This carriage takes a laboratory sampler's probe lift along its arm. Datum: centre of the rail block's top; x toward the column, y rearward, z up, mm.

Rail block: four M3, (±5,±7.5). Two 4 mm rods hang at (6,21.5) and (0,27), tops z=8.5. NEMA 11 motor, screw down: axis (−2,46), face z=−10. Lift sensor: two M3, x=−28.5, z=−18 and −5, seat y=37. Belt: back y=6.75, z=5.5 to 11.5; clamp's M3 at x=13.5 and 20, z=14.3. Home flag, under z=0: M2.5 at (20,−5), (20,0.5). Cable clip: M3 at (−2,24,19), facing forward.

Stay below z=4.5 from y=13 to 16 (cover slot), and clear of the probe at (−9,27) and, behind the slot with the carriage fully in, of the cover's round head, radius 55 about (66,19). The raised slider reaches z=−3 over x=−14 to 4, y=23 to 31, and z=−14 behind; its sensor flag reaches z=−10 at x=−22 to −17, y=42 to 45. Crash: 28 N, any level direction, z=−145. Drips; 300 yearly.

Rods, motor and rail must stay square to each other, so I mill all their seats into one piece of 6061. The block's seat and the rods' bores are cut in one set-up, from below; black anodising resists the drips.

A 3.5 mm plate lies on the rail block. Its screws are countersunk, because the belt runs 2 mm above. The plate passes the cover's slot as a neck 15.5 mm wide, with 1 mm above it. The crash puts 28 N x 147 mm = 4.1 N m on this neck: over 31.6 mm³ that is 130 MPa, about half the yield.

Behind the slot a block 10 mm high grips the rods with set screws. From it a leg, a web and a wing reach down to the motor's 3 mm shelf, which stays 1 mm above the low rear part of the raised slider. The wing also carries the sensor. An upright jaw backs the belt, and a lug on top takes the cable clip.

CAD program (CadQuery, mm):

```python
"""Carriage. The program counts from the arm's swing axis at bench height; the brief's datum lies at (-66, -19, 295.5), with the same directions."""

import math
import cadquery as cq

CLEAR = {2.5: 2.9, 3: 3.4, 4: 4.5, 5: 5.5}  # clearance holes, ISO 273 medium
SUNK_HEAD = 2.24  # across a countersunk head, in diameters, ISO 10642
EDGE = 0.3  # broken edges


def square(pitch, x=0, y=0):
    return [(x + i * pitch / 2, y + j * pitch / 2) for i in (-1, 1) for j in (-1, 1)]


def level(z):
    return cq.Workplane("XY", origin=(0, 0, z))


ARM_BOTTOM = 279
ARM_TOP = 318
ARM_Y = -19
MOTOR_11 = dict(side=28, length=30, pitch=23, screw=2.5, deep=2.5, shaft=140, corner=2.5, front=6, rear=8)  # NEMA 11, 0.06 N m; its shaft is a lead screw
MOTOR_PILOT = 22
PILOT_HOLE = MOTOR_PILOT + 0.3
BELT_PITCH = 2
BELT_BACK = 0.38
ARCH_CLAMP_REACH = 8
SENSOR_HOLES = [(-6.5, 12), (6.5, 12)]  # behind the fork's mouth


def pitch_r(teeth):
    return teeth * BELT_PITCH / (2 * math.pi)


BEAM_T = 8
BEAM_TOP = ARM_BOTTOM + BEAM_T
RAIL_SUNK = 1.5
BLOCK_H = 10
RAIL_Z = BEAM_TOP - RAIL_SUNK
BLOCK_X = -66
BLOCK_SCREWS = [(BLOCK_X + i * 5, ARM_Y + j * 7.5) for i in (-1, 1) for j in (-1, 1)]
RADIAL_TEETH = 20
PLATE_Z, PLATE_T = RAIL_Z + BLOCK_H, 3.5
PLATE_X, PLATE_Y, TONGUE_X, NECK_R = (-78, -56.5), (-31, -7.3), -42, 3.2
JAW_Y = ARM_Y + pitch_r(RADIAL_TEETH) + BELT_BACK  # the carriage's jaw lies on the belt's back
JAW_TOP, JAW_SCREW_Z, JAW_SCREWS_X = 313, 309.8, (-52.5, -46)
FLAG_SCREWS = [(-46, ARM_Y - 5), (-46, ARM_Y + 0.5)]
LIFT_RANGE = [-14, 106]  # the lowest tip stands 1 mm over a tube's bottom
RODS = [(-60, 2.5), (-66, 8)]
ROD_D = 4
CAP_X, CAP_Y, CAP_Z = (-72, -56.5), (-2, 12.5), (294, 304)  # the carriage's block that holds the rods
GUIDE_Z = 145
GUIDE_H = 10
BUFFER = 1.5
SLIDER_X = (-80, -62)
SLIDER_Z = GUIDE_Z + GUIDE_H + BUFFER - LIFT_RANGE[0]
SLIDER_R = 2
SOLE_T = 5
FORK_W = 8
LIFT_FLAG_H = 9
LIFT_FLAG_PAST = 1.5
LIFT_AXIS, LIFT_GAP, SHELF_T, SHELF_SPLAY = (-68, 27), 1, 3, 1  # the gap is kept between the raised slider and the carriage
SHELF_Z = SLIDER_Z + LIFT_RANGE[1] + SOLE_T + LIFT_GAP
SHELF_X, SHELF_Y = [(c - MOTOR_11["side"] / 2, c + MOTOR_11["side"] / 2) for c in LIFT_AXIS]
LEG = (SLIDER_X[1] + LIFT_GAP, RODS[0][1] + FORK_W / 2 + LIFT_GAP)  # its corner toward the slider
WEB_Y, WING_X, WING_Y, WING_Z, LUG_Y = 10.5, (-99, -82.5), (SHELF_Y[0], 18), 273, 5
NOOK_R, NEST_R = 2.2, 4.2  # milled inside corners, shallow and deep
LIFT_SENSOR = (WING_X[1], WING_Y[1], SLIDER_Z + LIFT_RANGE[1] + LIFT_FLAG_H - LIFT_FLAG_PAST)
ARCH_FOOT_X, ARCH_CLAMP_Z = -60, 314.5
ARCH_CLAMP = (ARCH_FOOT_X - ARCH_CLAMP_REACH, LUG_Y, ARCH_CLAMP_Z)


def corners_near(body, points):
    """The upright edges of a body that stand nearest to the points."""
    edges = body.edges("|Z").vals()
    return body.newObject([min(edges, key=lambda e: math.dist((e.Center().x, e.Center().y), p)) for p in points])


def brick(xs, ys, zs):
    return (
        cq.Workplane("XY", origin=(xs[0], ys[0], zs[0]))
        .box(xs[1] - xs[0], ys[1] - ys[0], zs[1] - zs[0], centered=False)
    )


def drill(body, plane, origin, points, d, depth):
    """Holes that run into the body against the plane's normal."""
    return body.copyWorkplane(cq.Workplane(plane, origin=origin)).pushPoints(points).hole(d, depth)


SHELF_SCREWS = square(MOTOR_11["pitch"], *LIFT_AXIS)


def cap_plan(bottom, top):
    """The rods' block, the web behind the probe, and the wing."""
    body = (
        level(bottom)
        .polyline([
            (CAP_X[0], CAP_Y[0]), (CAP_X[1], CAP_Y[0]), (CAP_X[1], CAP_Y[1]), (WING_X[1], CAP_Y[1]),
            (WING_X[1], WING_Y[1]), (WING_X[0], WING_Y[1]), (WING_X[0], WEB_Y), (CAP_X[0], WEB_Y),
        ])
        .close()
        .extrude(top - bottom)
    )
    body = corners_near(body, [(CAP_X[0], WEB_Y)]).fillet(NECK_R)
    return corners_near(body, [(WING_X[1], CAP_Y[1])]).fillet(NEST_R)


def shelf_plan(bottom, top):
    """The motor's shelf with leg and wing; its corner toward the head is splayed."""
    (left, right), (front, rear) = SHELF_X, SHELF_Y
    splay = [(CAP_X[1], front + SHELF_SPLAY - (right - CAP_X[1])), (right, front + SHELF_SPLAY)]
    body = (
        level(bottom)
        .moveTo(left, WING_Y[1] + 2 * NOOK_R)
        .threePointArc((left + NOOK_R, WING_Y[1] + NOOK_R), (left, WING_Y[1]))  # a relief for the sensor's corner
        .lineTo(WING_X[0], WING_Y[1])
        .lineTo(WING_X[0], front)
        .lineTo(LEG[0], front)
        .lineTo(*LEG)
        .lineTo(CAP_X[1], LEG[1])
        .lineTo(*splay[0])
        .lineTo(*splay[1])
        .lineTo(right, rear)
        .lineTo(left, rear)
        .close()
        .extrude(top - bottom)
    )
    body = corners_near(body, [splay[1], (right, rear), (left, rear), (LEG[0], front)]).fillet(NECK_R)
    body = corners_near(body, splay[:1]).fillet(NEST_R)
    return corners_near(body, [LEG]).fillet(SLIDER_R)


plate = (
    level(PLATE_Z)
    .polyline([
        (PLATE_X[0], PLATE_Y[0]), (TONGUE_X, PLATE_Y[0]), (TONGUE_X, PLATE_Y[1]), (CAP_X[1], PLATE_Y[1]),
        (CAP_X[1], CAP_Y[0]), (CAP_X[0], CAP_Y[0]), (CAP_X[0], PLATE_Y[1]), (PLATE_X[0], PLATE_Y[1]),
    ])
    .close()
    .extrude(PLATE_T)
)
plate = corners_near(plate, [(x, PLATE_Y[1]) for x in CAP_X]).fillet(NECK_R)

carriage = (
    plate
    .union(cap_plan(*CAP_Z))
    .union(cap_plan(SHELF_Z, CAP_Z[0]).intersect(shelf_plan(SHELF_Z, CAP_Z[0])))
    .union(shelf_plan(SHELF_Z, SHELF_Z + SHELF_T))
    .union(brick(WING_X, WING_Y, (WING_Z, SHELF_Z)))
    .union(brick(CAP_X, (LUG_Y, CAP_Y[1]), (CAP_Z[1], ARM_TOP)))
    .union(brick((PLATE_X[1], TONGUE_X), (JAW_Y, PLATE_Y[1]), (PLATE_Z, JAW_TOP)))
)

carriage = (
    carriage.copyWorkplane(level(PLATE_Z + PLATE_T))
    .pushPoints(BLOCK_SCREWS)
    .cskHole(CLEAR[3], SUNK_HEAD * 3, 90, PLATE_T)
)
carriage = drill(carriage, "XY", (0, 0, PLATE_Z + PLATE_T), FLAG_SCREWS, 2.5, PLATE_T)
carriage = (
    carriage.copyWorkplane(cq.Workplane("YX", origin=(0, 0, CAP_Z[0])))
    .pushPoints([(y, x) for x, y in RODS])
    .cskHole(ROD_D, ROD_D + 2 * EDGE, 90, CAP_Z[1] - CAP_Z[0])
)
for (x, y), face, plane in zip(RODS, CAP_X, ("ZY", "YZ")):
    carriage = drill(carriage, plane, (face, y, sum(CAP_Z) / 2), [(0, 0)], 3, abs(x - face))
carriage = drill(carriage, "XY", (0, 0, SHELF_Z + SHELF_T), [LIFT_AXIS], PILOT_HOLE, SHELF_T)  # NEMA 11
carriage = drill(carriage, "XY", (0, 0, SHELF_Z + SHELF_T), SHELF_SCREWS, CLEAR[2.5], SHELF_T)
carriage = drill(carriage, "ZX", LIFT_SENSOR, [(-x, -y) for x, y in SENSOR_HOLES], 3, WING_Y[1] - WING_Y[0])
carriage = drill(carriage, "XZ", ARCH_CLAMP, [(0, 0)], 3, CAP_Y[1] - LUG_Y)
carriage = drill(carriage, "XZ", (0, JAW_Y, JAW_SCREW_Z), [(x, 0) for x in JAW_SCREWS_X], 3, PLATE_Y[1] - JAW_Y)

result = carriage
```
